Two electric motors drive one wheel pair of a combat robot through a shaft between them. Design that shaft. Four are needed a year.

Positions are measured from the shaft's middle.

- Two ball bearings 698 (8 × 19 × 6 mm) have their inner faces at ±39. The shaft is to float by 0.3 mm in all, and must end before ±45.
- A chain pinion, bore 10, sits from -14 to 14. A gear, bore 10, sits on each side of it, out to ±32. All have keyways for a 3 × 3 mm key, reaching 6.4 mm from the axis.
- Each gear brings up to 3.0 N m, with 104 N on its teeth at ±28. The chain pulls with up to 460 N at the middle, with losses left out.
- Speed is 870 rpm, with frequent reversals, in dusty air without an oil bath.

Chain pull sets the size. Between bearing centres 84 mm apart, 460 N gives 460 × 84 / 4 = 9.7 N m, and the gears raise this to about 10 N m. A 10 mm shaft with its key seat has a section modulus of about 80 mm³, so bending is near 130 MPa. C45 carries that.

The shaft is ground bar, 89 mm long, with an 8 mm journal turned on each end. The shoulders stand at ±38.85 and leave 0.3 mm between the bearings. The ends stop at ±44.5. Body and journals are 0.02 mm under their nominal sizes, so wheels and bearings slide on.

One key seat, 63 mm long, 3 mm wide and 1.8 mm deep, serves both gears and the pinion. A single milling cut thus keeps all three in line. The surface is oiled against rust.

The model, in CadQuery:

```python
"""Countershaft."""

import cadquery as cq

THIN_PLATE = 6
LEAD_IN = 0.5
COLUMN_Y = 80
SLEEVE_LEAD_IN = 0.3
COUNTER_D = 10
COUNTER_PLAY = 0.02
COUNTER_END_PLAY = 0.3
COUNTER_BORE = 8
COUNTER_B = 6
SHIM_T = 1
COUNTER_KEY_W = 3
COUNTER_KEY_L = 63
COUNTER_KEY_DEEP = 1.8
MOTOR_Y = COLUMN_Y / 2 + THIN_PLATE
COUNTER_SHOULDER = MOTOR_Y - SHIM_T - COUNTER_B - COUNTER_END_PLAY / 2
COUNTER_END = MOTOR_Y - SHIM_T - LEAD_IN


def half_section(points):
    """The face that a round piece is revolved from: (radius, z) corners."""
    return cq.Workplane("XZ").polyline(points).close()


def key_outline():
    return (
        cq.Workplane("YZ")
        .workplane(offset=COUNTER_D / 2 - COUNTER_KEY_DEEP)
        .slot2D(COUNTER_KEY_L, COUNTER_KEY_W, 90)
    )


body, journal, c = (COUNTER_D - COUNTER_PLAY) / 2, (COUNTER_BORE - COUNTER_PLAY) / 2, SLEEVE_LEAD_IN
half = [(body, COUNTER_SHOULDER - c), (body - c, COUNTER_SHOULDER), (journal, COUNTER_SHOULDER), (journal, COUNTER_END - c), (journal - c, COUNTER_END), (0, COUNTER_END)]
shaft = (
    half_section(half + [(r, -z) for r, z in half[::-1]])
    .revolve(360, (0, 0, 0), (0, 1, 0))
    .cut(key_outline().extrude(COUNTER_KEY_W))
)

result = shaft
```
